- Inner cover of a 300 mm robot vacuum: it closes off the electronics and seats the lift-out dust bin. 50,000 a year.
- Datum: robot's centre on the floor, front toward -y, mm.
- Base: wall top z 26, outer radius 146.5. Six towers at radius 125, ±30, ±80.5 and ±140° from the front, seats at z 33, 2.6 screws from below. Sockets: one 6.2 round, one a 6.2 slot, four 6.8.
- Dome above: skin peaks at z 62, 2 thick. Three 13 mm posts at radius 100, 0 and ±125°, end at z 46; each pulls 17 N on a 12 x 2 steel disc.
- Bin: 132 x 71 (y -41 to 30), z 12 to 49.5, sides leaning 1.5°; its shelf, 48 wide, reaches y 90 at z 38. A 4.5 stub hangs at (0, 0). Fingers need room at both ends, beside hinges that reach x -71.7 and a latch that reaches x 74.5 and down to z 31.
- Foam rings pass through: 82 x 26 at (0, -24.4), 36 round at (0, 66).
- Start key at (-31, -64): 9.8 across, 12.6 flange topping at z 51.6, to be kept in; a 1.4 wide rib, reaching 6 from its axis toward +y, must keep it from turning. Buzzer at (-22, -55.6).

One piece has to be cover, bin seat and magnet anchor, so I mould it in ABS. The crown is 2 mm thick and lies 3 mm under the dome's skin, which leaves 1 mm of air between them. The well hangs from it with 1.6 mm walls and follows the bin at 0.5 mm, with the same 1.5° lean, so the bin drops in freely and the core draws out.

At each end the well widens to x ±86 for fingers. Its floor has a hole of 8 for the bin's stub, an opening round the inlet's foam and a 42 mm hole over the fan.

Six bosses taper to 6 mm, enter the towers' sockets and take the screws from below, so none shows on top. Each steel disc sits in a 12.2 mm seat at the bottom of a cup that guides the dome's post. 17 N on 113 mm² loads the glue by only 0.15 MPa.

A collar with a 10.5 mm bore ends 0.6 mm above the key's flange and traps it. Seven 2 mm holes let the buzzer out.

The model, in build123d:

```python
"""Deck. Inner cover with the bin's well"""

import math
from build123d import *

DRAFT = 0.7  # on walls, ribs and bosses
WALL, THIN = 2, 1.6  # dome, chassis and deck; pockets, well and covers
BOSS_D = 6
PILOT_D = 2.05
LEAD_IN = 0.3  # chamfer at bores and spigots
CORNER_R = 0.8
BODY_R, RIM_Z, TOP_Z = 150, 15, 62
CROWN_R, BLEND_R, SHOULDER_R = 700, 75, 15  # three tangent arcs, then the skirt
CROWN_SLOPE, BLEND_SLOPE, SKIRT_DRAFT = 9, 37.9, 2  # where each arc ends
KEY_AT = (-31, -64)
POST_R, POST_ANGLES, POST_D, POST_Z = 100, (0, 125, -125), 13, 46  # magnet posts
KEEPER_D = 12
KEEPER_T = 2
SEAM_Z = 26
DECK_INSET = 3  # below the dome's outside
TOWER_R = 125
TOWER_ANGLES = (30, 80.5, 140, -140, -80.5, -30)
TOWER_Z = 33
BUZZER_AT, SOUND_HOLES = (-22, -55.6), 6  # holes in the deck let its sound out
INLET_W = 76
LIP_Y = -12.5
LIP_FOOT = 2.3
GASKET_W = 3.5
BIN_X = 66
BIN_Y0 = -41
BIN_Y1 = 30
BIN_CORNER = 6
BIN_DRAFT = 1.5
BIN_Z0, SHELF_Z, BIN_Z1, SHELF_R = 12, 38, 49.5, 24  # a shelf of the bin overhangs the fan
BIN_GATE_AT, GATE_HOLE_D = (0, 0), 8  # the stub of the bin's sprue stands free in a hole of the well's floor
WELL_GAP = 0.5
FINGER_X, FINGER_Y0, FINGER_R, FINGER_ROOMS = 86, -38, 4, ((16, SHELF_Z - 0.2), (-4.5, 30))  # finger room beside the bin: rear end and floor of each step
CHIMNEY_Y0 = -35
FAN_Y = 66
EYE_D = 24
BOARD_T = 1.6
MAIN_AT = (0, -71, 32)
TACT_H = 17
KEY_D = 9.8
KEY_RIB = 6
KEY_Z = MAIN_AT[2] + BOARD_T + TACT_H
KEY_COLLAR_D, KEY_COLLAR_Z0, KEY_COLLAR_Z1 = 14.6, 52.2, 54.4


def lean(height, angle=DRAFT):
    return abs(height) * math.tan(math.radians(angle))


def around(angle, r):
    """The place at radius r, so many degrees to the robot's left from straight ahead."""
    return r * math.sin(math.radians(angle)), -r * math.cos(math.radians(angle))


def polar(r, angle):
    return r * math.cos(math.radians(angle)), r * math.sin(math.radians(angle))


def panel(x0, x1, y0, y1, r=0.0):
    with BuildSketch() as sketch:
        with Locations(((x0 + x1) / 2, (y0 + y1) / 2)):
            RectangleRounded(abs(x1 - x0), abs(y1 - y0), r) if r else Rectangle(abs(x1 - x0), abs(y1 - y0))
    return sketch.sketch


def bar(start, end, width):
    """A strip with round ends from start to end."""
    with BuildSketch() as sketch:
        SlotCenterPoint((Vector(start) + Vector(end)) / 2, end, width)
    return sketch.sketch


def drafted(sketch, z0, z1, mode=Mode.ADD, draft=DRAFT, r=0.0):
    """Extrudes a sketch that lies at z0 to z1, narrowing on the way; r rounds its far end."""
    solid = extrude(sketch, abs(z1 - z0), taper=draft, mode=Mode.PRIVATE)
    if r:
        solid = solid.fillet(r, solid.faces().sort_by(Axis.Z)[-1].edges())
    add((solid if z1 > z0 else solid.mirror(Plane.XY)).moved(Pos(0, 0, z0)), mode=mode)


def straight(sketch, z0, z1, mode=Mode.ADD):
    drafted(sketch, z0, z1, mode, draft=0)


def pegs(places, d, z0, z1, mode=Mode.ADD, draft=DRAFT):
    """Round bosses or cored holes, d across at z0 and narrowing toward z1."""
    radii = (d / 2, d / 2 - lean(z1 - z0, draft))[::1 if z1 > z0 else -1]
    with Locations(*[(x, y, (z0 + z1) / 2) for x, y in places]):
        Cone(*radii, abs(z1 - z0), mode=mode) if draft else Cylinder(d / 2, abs(z1 - z0), mode=mode)


def holes(places, d, z0, z1, lead_in=0.0):
    """Plain holes from their mouth at z0 to z1."""
    pegs(places, d, z0, z1, Mode.SUBTRACT, draft=0)
    if lead_in:
        pegs(places, d + 2 * lead_in, z0, z0 + math.copysign(lead_in, z1 - z0), Mode.SUBTRACT, draft=45)


def pilots(places, d, z0, z1):
    """Cored holes for tapping screws, with a lead-in at their mouth z0."""
    pegs(places, d, z0, z1, Mode.SUBTRACT, draft=0.55)
    pegs(places, d + 2 * LEAD_IN, z0, z0 + math.copysign(LEAD_IN + 0.1, z1 - z0), Mode.SUBTRACT, draft=45)


def corners(part, inside=True):
    """The sharp edges of a part: those in its inside corners, or else those on its outside ones."""
    first, found = {}, ShapeList()
    for face in part.faces():
        for edge in face.edges():
            normal = face.normal_at(edge @ 0.5)
            other = first.setdefault(edge, normal)
            if normal.cross(edge % 0.5).dot(other) * (1 if inside else -1) > 0.2:
                found.append(edge)
    return found


CENTRE = [(0, 0)]
TOWERS = [around(angle, TOWER_R) for angle in TOWER_ANGLES]
POSTS = [around(angle, POST_R) for angle in POST_ANGLES]


def crown(inset, inside=None, z0=RIM_Z):
    """Half the section of the dome's form, so far inside its skin; with inside, the wall between the two."""
    centre = Vector(0, TOP_Z - CROWN_R)
    hip = centre + Vector(polar(CROWN_R - BLEND_R, 90 - CROWN_SLOPE))
    knee = hip + Vector(polar(BLEND_R - SHOULDER_R, 90 - BLEND_SLOPE))
    with BuildSketch() as sketch:
        for depth, mode in [(inset, Mode.ADD)] + [(inside, Mode.SUBTRACT)] * (inside is not None):
            with BuildLine():
                top = CenterArc(centre, CROWN_R - depth, 90, -CROWN_SLOPE)
                CenterArc(hip, BLEND_R - depth, 90 - CROWN_SLOPE, CROWN_SLOPE - BLEND_SLOPE)
                foot = CenterArc(knee, SHOULDER_R - depth, 90 - BLEND_SLOPE, SKIRT_DRAFT + BLEND_SLOPE - 90) @ 1
                Polyline(foot, (foot.X + lean(foot.Y, SKIRT_DRAFT), 0), (0, 0), top @ 0)
            make_face(mode=mode)
        add(panel(0, 2 * BODY_R, 0, z0), mode=Mode.SUBTRACT)
    return Plane.XZ * sketch.sketch


def bin_steps(grow, top, main_z, shelf_z, r):
    """The bin's chamber and its shelf, grown by so much, from top down to their floors, which are rounded by r."""
    g = grow + (top - BIN_Z1) * lean(1, BIN_DRAFT)
    drafted(panel(-BIN_X - g, BIN_X + g, BIN_Y0 - g, BIN_Y1 + g, BIN_CORNER + g), top, main_z, draft=BIN_DRAFT, r=r)
    drafted(bar((0, 0), (0, FAN_Y), 2 * (SHELF_R + g)), top, shelf_z, draft=BIN_DRAFT, r=r)


def bin_well(grow):
    """The well in the deck, grown by so much, with a room of two steps for fingers, hinges and latch at each end of the bin."""
    (rear, ledge), (step, floor) = [(y + grow, z - grow) for y, z in FINGER_ROOMS]
    rise, front, x = lean(TOP_Z - floor, BIN_DRAFT), FINGER_Y0 - grow, FINGER_X + grow
    section = [(front, TOP_Z), (front + rise, floor), (step - rise, floor), (step - lean(TOP_Z - ledge, BIN_DRAFT), ledge), (rear - lean(TOP_Z - ledge, BIN_DRAFT), ledge), (rear, TOP_Z)]
    with BuildPart() as fingers:
        with BuildSketch(Plane.YZ) as profile:
            Polygon(*section, align=None)
            fillet(profile.vertices().sort_by_distance((*section[3], 0))[0], CORNER_R + THIN - grow)
            fillet([v for v in profile.vertices() if any((v.center() - Vector(p)).length < 0.01 for p in section[1:5])], FINGER_R + grow)
        extrude(amount=x, both=True)
        drafted(panel(-x, x, -BODY_R, BODY_R), TOP_Z, floor - 1, Mode.INTERSECT, BIN_DRAFT)
        fillet(corners(fingers.part, inside=False).filter_by_position(Axis.Z, 0, TOP_Z - 1), FINGER_R - 1 + grow)
    with BuildPart() as well:
        bin_steps(WELL_GAP + grow, TOP_Z, BIN_Z0 - grow, ledge, CORNER_R + grow)
        add(fingers.part)
        fillet(corners(well.part), CORNER_R + THIN - grow)
    return well.part


def inlet_gasket_outline(grow):
    x = INLET_W / 2 - 0.5 + GASKET_W + grow
    return panel(-x, x, CHIMNEY_Y0 + 1 - GASKET_W - grow, LIP_Y - LIP_FOOT + GASKET_W + grow, 2 + GASKET_W + grow)


cup_z = POST_Z - KEEPER_T
with BuildPart() as deck:
    add(bin_well(THIN))
    pegs(TOWERS, BOSS_D + 0.7, TOP_Z, TOWER_Z)
    pegs(POSTS, POST_D + 0.9 + 2 * THIN, TOP_Z, cup_z - THIN)
    revolve(crown(DECK_INSET + WALL / 2, z0=1), Axis.Z, mode=Mode.INTERSECT)
    revolve(crown(DECK_INSET, DECK_INSET + WALL, SEAM_Z), Axis.Z)
    fillet(corners(deck.part), CORNER_R)
    pilots(TOWERS, PILOT_D, TOWER_Z, TOP_Z)
    add(bin_well(0), mode=Mode.SUBTRACT)
    straight(inlet_gasket_outline(1), BIN_Z0 - THIN, BIN_Z0, Mode.SUBTRACT)
    holes([BIN_GATE_AT], GATE_HOLE_D, BIN_Z0, BIN_Z0 - THIN)
    holes([(0, FAN_Y)], EYE_D + 18, SHELF_Z, FINGER_ROOMS[0][1] - THIN)
    # Cups for the dome's posts, each with a seat for its keeper
    pegs(POSTS, POST_D + 0.9, TOP_Z, POST_Z - 0.4, Mode.SUBTRACT)
    pegs(POSTS, KEEPER_D + 0.2, POST_Z, cup_z, Mode.SUBTRACT)
    # The collar that traps the key's flange, with the bore and the slot that clocks it
    pegs([KEY_AT], KEY_COLLAR_D, KEY_COLLAR_Z1, KEY_COLLAR_Z0)
    holes([KEY_AT], KEY_D + 0.7, KEY_COLLAR_Z0, TOP_Z, LEAD_IN)
    with Locations(KEY_AT):
        straight(panel(-1.1, 1.1, 0, KEY_RIB + 0.3), KEY_COLLAR_Z0, TOP_Z, Mode.SUBTRACT)
    with Locations(BUZZER_AT):
        holes(CENTRE + [polar(3.6, 360 * k / SOUND_HOLES) for k in range(SOUND_HOLES)], 2, TOP_Z, KEY_Z)

result = deck.part
```
